A servo in the shin of a small walking robot moves the ankle through a crank and a push-pull link. Design the piece that joins the link's pivot to the crank. From the crank's axis, the crank's flat web has its outer face at 21.5 mm; it is 1.5 mm thick and 16 mm high, centred on the axis, with two 3.4 mm holes 26 mm apart.

The link turns on a 6 mm shaft, parallel to the axis and 33 mm from it. The shaft runs in two flanged bushes, 8 mm outside and 3 mm long under a 1 mm flange, between link ears 41 mm apart. The link's own web passes 8.7 mm from the shaft's centre. The crank swings from -20° to 45°, and at stall (2.5 N m) the link carries up to 107 N in both directions. We build 40 a year.

The push reverses with every step, so it shouldn't hang on screw friction. Two lips reach 1.5 mm over the upper and lower edges of the crank's web with 0.05 mm of play, and take the push on metal edges. The two M3 screws, in melted-in inserts, then take pull and tilt, but no shear.

The body is sintered PA12, with the bush seat reamed to 8 mm because printing alone won't hold a press fit. Nor will it hold the lips' 0.05 mm: a printed gap can be 0.3 mm off, and then the block doesn't go on, or the push hangs on screw friction after all. Drawn at their finished size, both could come out too wide, with nothing left to cut. So the bore is drawn at 7.6 mm, and the gap between the lips at 15.7 mm instead of 16.1 mm: even 0.3 mm too wide, each leaves 0.1 mm to cut. The lips are then filed to fit their crank, both alike, so that the screw holes still meet. The round end has a radius of 6.5 mm: that leaves 2.5 mm of wall round the bushes and clears the link's web. The block is 38.8 mm long, so the two flanges fill the space between the ears but for 0.1 mm a side. Printed 0.3 mm too long, it would jam there: 39.1 mm and two flanges make 41.1 mm. The ends of a long one are therefore filed to 38.8 mm before the bushes go in; a short one only has a little more play. A 12 mm window takes out material in the middle.

The part in CadQuery (millimetres):

```python
"""Link block. Its lips lie over the edges of the crank's web and take the link's push."""

import math
import cadquery as cq

THIN = 1.5
WALL = 1.6  # beyond each edge of the crank's web, and between the window and the bore
INSERT_D, INSERT_L = 4, 4
LEAD_IN = 0.3
STOCK = 0.4  # the bushes' bore and the gap between the lips are printed so much too narrow, then reamed and filed
PIVOT_FLOAT = 0.1
BUSH_D = 8
BUSH_FLANGE = (12, 1)
SPAN = 20.5
CRANK_R = 33
CRANK_WEB = 20
CRANK_H = 16
BLOCK_R = 6.5
BLOCK_LIP = 15
BLOCK_SCREW_X = 13
FAR = 200

BLOCK_SCREWS = [(BLOCK_SCREW_X, 0), (-BLOCK_SCREW_X, 0)]
BUSH_X = SPAN - PIVOT_FLOAT - BUSH_FLANGE[1]  # the faces on which the bushes' flanges lie

face, edge = CRANK_WEB + THIN, CRANK_H / 2
lip = edge + 0.05 - STOCK / 2  # filed to 0.05 from the web's edge
top = edge + WALL

# where the sloping sides touch the round end
reach = math.hypot(face - CRANK_R, top)
angle = math.atan2(top, face - CRANK_R) - math.acos(BLOCK_R / reach)
touch_y, touch_z = CRANK_R + BLOCK_R * math.cos(angle), BLOCK_R * math.sin(angle)

# Stock is left in the bore only, so that the chamfer outlasts the reamer.
link = (
    cq.Workplane("YZ")
    .moveTo(face, -top)
    .lineTo(touch_y, -touch_z)
    .threePointArc((CRANK_R + BLOCK_R, 0), (touch_y, touch_z))
    .lineTo(face, top)
    .close()
    .moveTo(CRANK_R, 0)
    .circle((BUSH_D - STOCK) / 2)
    .extrude(BUSH_X, both=True)
    .edges(cq.selectors.RadiusNthSelector(0))
    .chamfer(LEAD_IN + STOCK / 2)
)

for k in (1, -1):
    link = link.union(
        cq.Workplane("YZ")
        .polyline([
            (face, k * lip),
            (CRANK_WEB + LEAD_IN, k * lip),
            (CRANK_WEB, k * (edge + LEAD_IN)),
            (CRANK_WEB, k * top),
            (face, k * top),
        ])
        .close()
        .extrude(BLOCK_LIP, both=True)
    )

window = (face + 2, CRANK_R - BUSH_D / 2 - WALL)
link = link.cut(
    cq.Workplane("XY", origin=(0, sum(window) / 2, 0))
    .rect(12, window[1] - window[0])
    .extrude(FAR, both=True)
    .edges("|Z")
    .fillet(1)
)

link = (
    link.copyWorkplane(cq.Workplane("XZ", origin=(0, face, 0)))
    .pushPoints(BLOCK_SCREWS)
    .cskHole(INSERT_D, INSERT_D + 2 * LEAD_IN, 90, depth=INSERT_L + 1)
)

result = link
```
